A hand knob turns a screw through a universal joint at a fixed 30°. This part is the knob's half. Measure from the joint's centre along the knob's axis, positive toward the knob.

A block 15 mm across and 5 mm thick swings at the centre on two 2.5 mm pins, each 6 mm long, in line across the axis. The screw's 6.5 mm stub enters the block from the other side. On the screw's own axis, 11.8 mm from the centre, stands the face of a 23 mm collar, which must not be touched at any angle of turn.

The knob's shaft is 10 mm, begins at +8 mm and has a flat 4.5 mm from its axis. The knob's housing begins at +32 mm. An operator may put 1 N m on the knob at the end stop. Access is by hand from below. Make 120 a year.

Everything is round about one axis, so the cup is turned from 303 bar and bored from both ends: 16 mm for the block, 10 mm for the shaft.

The mouth's length is settled by the 30° angle. It ends 6.5 mm past the centre, where its chamfered rim still clears the collar by about 0.7 mm. The stub passes the bore's edge with 0.6 mm.

A 23 mm outside leaves a 3.5 mm wall for the pins. Pressed in flush with the outside, each pin reaches 2 mm into the block, which pushes on the two at points 13 mm apart. At 1 N m and 30° each pin carries up to 1,000/(13 × cos 30°) = 89 N, or 10 MPa on the wall on average. The push comes 3.25 mm inward of the wall's middle, so the pressure rises to about 67 MPa at the bore's edge, well under the 200 MPa or so at which 303 yields. Their holes are reamed in one line, 0.02 mm under size, to hold the pins by press fit.

A band 33 mm across with 24 round flutes gives the fingers a hold. Beyond it an M4 set screw bears on the shaft's flat. The cup ends at 21.5 mm, well short of the housing.

The part in CadQuery (millimetres):

```python
"""Cardan cup. The knob's half of the joint; the block swings in it on two trunnions."""

import cadquery as cq

DOWEL_PRESS = 0.02
LEAD_IN = 0.4
EDGE = 0.5

JOURNAL = 10
COLLAR_D = 23
CARDAN_PIN_D = 2.5
CUP_Z, CUP_BORE, CUP_FLOOR, CUP_GRIP_Z = (-6.5, 21.5), 16, 7, (7.5, 13.5)
GRIP_D, GRIP_FLUTES, GRIP_FLUTE_D, GRIP_FLUTE_DEEP = 33, 24, 3.6, 1
CUP_SCREW_D, CUP_SCREW_Z = 4, (CUP_GRIP_Z[1] + CUP_Z[1]) / 2

# Round flutes for the fingers; a land lies on x.
grip = (
    cq.Workplane("XY", origin=(0, 0, CUP_GRIP_Z[0]))
    .circle(GRIP_D / 2)
    .extrude(CUP_GRIP_Z[1] - CUP_GRIP_Z[0])
    .faces(">Z")
    .workplane()
    .polarArray((GRIP_D + GRIP_FLUTE_D) / 2 - GRIP_FLUTE_DEEP, 180 / GRIP_FLUTES, 360, GRIP_FLUTES)
    .circle(GRIP_FLUTE_D / 2)
    .cutThruAll()
)

# The cup's body, chamfered at both ends, with the grip around it
cup = (
    cq.Workplane("XY", origin=(0, 0, CUP_Z[0]))
    .circle(COLLAR_D / 2)
    .extrude(CUP_Z[1] - CUP_Z[0])
    .faces("<Z or >Z")
    .edges()
    .chamfer(EDGE)
    .union(grip)
)

# Bores for the block and the journal, each with a lead-in
cup = cup.faces("<Z").workplane().hole(CUP_BORE, CUP_FLOOR - CUP_Z[0])
cup = cup.faces("<Z").edges(cq.selectors.RadiusNthSelector(0)).chamfer(LEAD_IN)
cup = cup.faces(">Z").workplane().hole(JOURNAL)
cup = cup.faces(">Z").edges(cq.selectors.RadiusNthSelector(0)).chamfer(LEAD_IN)

# Trunnion pins along x, and the grub screw on the +y side
pin_bore = cq.Workplane("YZ").circle((CARDAN_PIN_D - DOWEL_PRESS) / 2).extrude(GRIP_D / 2, both=True)
screw_hole = cq.Workplane("XZ", origin=(0, 0, CUP_SCREW_Z)).circle(CUP_SCREW_D / 2).extrude(-GRIP_D / 2)

result = cup.cut(pin_bore).cut(screw_hole)
```
